Background: the rear cover of a rack switch has a service opening, closed in use. We need its lid, 2,000 a year.

Measured from the middle of the opening, seen from behind:

- The opening is 61 mm wide and 59 mm high, in flat steel sheet.
- Around it are seven M3 threads: at 37 mm left and right, each at heights of -35.5, 0 and +35.5 mm; and one in the middle at +35.5 mm.
- The lid must keep air and electrical noise from getting through, so it needs metal contact round the opening.
- Nothing may stand more than 2 mm off the rear cover, where cables hang.
- It must match the black rear cover and resist rust indoors.

With 2 mm of height allowed and threads already in place, a flat plate is enough. It is 85 × 83 mm, which overlaps the opening by 12 mm on every side and leaves 5.5 mm or more from each screw's centre to the edge.

I use 1.21 mm galvanised steel, punched in a turret; there is nothing to fold. The sheet is just thick enough to sink an undercut flat M3 head, 5.5 mm across and 1.1 mm high: the 90° seat goes from 5.5 mm down to 3.7 mm and is 0.9 mm deep. The lid then stands 1.2 mm off the cover with no heads above it. Don't fit ordinary countersunk screws: their heads are 1.65 mm high and would stand about 0.4 mm proud.

The corners are rounded to 3 mm so they don't snag cables or hands. Black powder coat matches the rear cover, but the seam and the countersinks are masked. The cover's own black coat must be masked too, over the 85 × 83 mm that the lid covers; otherwise the lid's zinc meets paint and the shield stays open. With both masked, bare zinc touches bare zinc round the opening and closes the shield.

The part in FreeCAD (millimetres):

```python
"""Hatch."""

import FreeCAD as App
import Part
from FreeCAD import Vector

T = 1.21
CSK_D = 5.5
CSK_HOLE = 3.7
HATCH_W, HATCH_H = 85, 83

# (z, x) from the middle of the hatch
HATCH_SCREWS = [(35.5 * j, 37 * i)
                for i in (-1, 0, 1) for j in (-1, 0, 1) if i or j == 1]

result = Part.makeBox(HATCH_W, T, HATCH_H,
                      Vector(-HATCH_W / 2, -T, -HATCH_H / 2))
corners = [e for e in result.Edges
           if abs(e.tangentAt(e.FirstParameter).y) > 0.99]
result = result.makeFillet(3, corners)

# Seats for the heads of screws.
down = Vector(0, -1, 0)
for z, x in HATCH_SCREWS:
    result = result.cut(
        Part.makeCylinder(CSK_HOLE / 2, T + 2, Vector(x, 1, z), down))
    # 90 degree countersink: as deep as its radius
    result = result.cut(
        Part.makeCone(CSK_D / 2, 0, CSK_D / 2, Vector(x, 0, z), down))

Part.show(result)
```
